Inside a 19-inch cabinet, a 438 mm wide shelf for a 35 kg instrument hangs between uprights that stand further apart, and each of its four corners needs a link; two more of the same links hold a mains box of equal width, which makes 360 a year. From the middle between two M6 cage nuts, which sit in 9.5 mm square holes in the upright's side flange, 44.45 mm apart one above the other, the shelf's screw (M6, or M5 for the box) lies 50 mm toward the cabinet's middle at the same height, and the shelf's side stands 62.5 mm in from the flange. The flange runs on for 35 mm past its holes, and a corner carries up to 200 N while the instrument is being slid in.

The link has to step 62.5 mm sideways and 50 mm along, between two parallel faces. A Z folded from 2 mm steel does that in one piece with two bends, and needs no tool of its own at this volume.

It is 64 mm high, so the load runs edgewise through the web. The side step still tries to turn the bracket off the upright. Two screws a rack unit apart resist this: the upper one is pulled with 200 × 62.5 / 44.45 = 281 N as long as the outer leaf stays flat. If the leaf bends, its end prises against the flange 12 mm behind the screw while the web pulls 29 mm in front of it, and the pull can reach 281 × (29 + 12) / 12 = 960 N. It is less in practice, because the shelf also holds the inner leaf upright. The step along turns the bracket in the flange's plane too: 200 × 50 / 44.45 = 225 N across each screw, or 246 N together with its 100 N share of the load. Tightened to 5 N m, each screw clamps with about 4 kN, which is enough for both.

The web stands 29 mm from the upright's holes, so the whole outer leaf is backed by the flange. The strip between the upper screw and the web is the softest place, and needs a load test.

The two leaves point opposite ways, so neither covers the other's screws. All holes are 6.6 mm, with 12 mm to the leaf's end.

CAD program (OpenSCAD, mm):

```openscad
// Shelf bracket. Z bracket from an upright's side flange, on z = 0, to the side of the shelf or the mains box.

$fn = 96;

U = 44.45;
CLEAR_M6 = 6.6;
BOLT_EDGE = 12; // from an M5 or M6 screw to the end of its flange
WIDTH = 600;
DEPTH = 800;
FRAME_T = 1.5;
THICK_T = 2;
REBATE = 15;
LIP_X = WIDTH / 2 - REBATE - FRAME_T;
UPRIGHT_Y = DEPTH / 2 - 40;
SIDE_HOLE_Y = UPRIGHT_Y - 30;
INNER_X = LIP_X - THICK_T;
SHELF_W = 438;
SHELF_SCREW_Y = 280;
BRACKET_H = 64;
BRACKET_WEB = 29;

reach = INNER_X - SHELF_W / 2 - THICK_T;
screw = SIDE_HOLE_Y - SHELF_SCREW_Y;

// Points of an arc about c, from angle a to angle b.
function arc(c, r, a, b, n = $fn / 4) =
    [for (i = [0 : n]) c + r * [cos(a + (b - a) * i / n), sin(a + (b - a) * i / n)]];

// Z section of a sheet from x = start to x = end, with its web's outer face at x = web; each bend has an inside radius of t.
module fold(start, web, rise, end, t) {
    low = [web - 2 * t, 2 * t];
    high = [web + t, rise - t];
    polygon(concat(
        [[start, 0]],
        arc(low, 2 * t, -90, 0),
        arc(high, t, 180, 90),
        [[end, rise], [end, rise + t]],
        arc(high, 2 * t, 90, 180),
        arc(low, t, 0, -90),
        [[start, t]]
    ));
}

// Round holes, so deep to both sides of z = 0.
module pierce(points, d, depth = 1000) {
    for (p = points)
        translate(p)
            cylinder(d = d, h = 2 * depth, center = true);
}

module bracket() {
    difference() {
        rotate([90, 0, 0])
            linear_extrude(BRACKET_H, center = true)
                fold(-BOLT_EDGE, BRACKET_WEB, reach, screw + BOLT_EDGE, THICK_T);
        pierce([[0, -U / 2], [0, U / 2], [screw, 0]], CLEAR_M6);
    }
}

bracket();
```
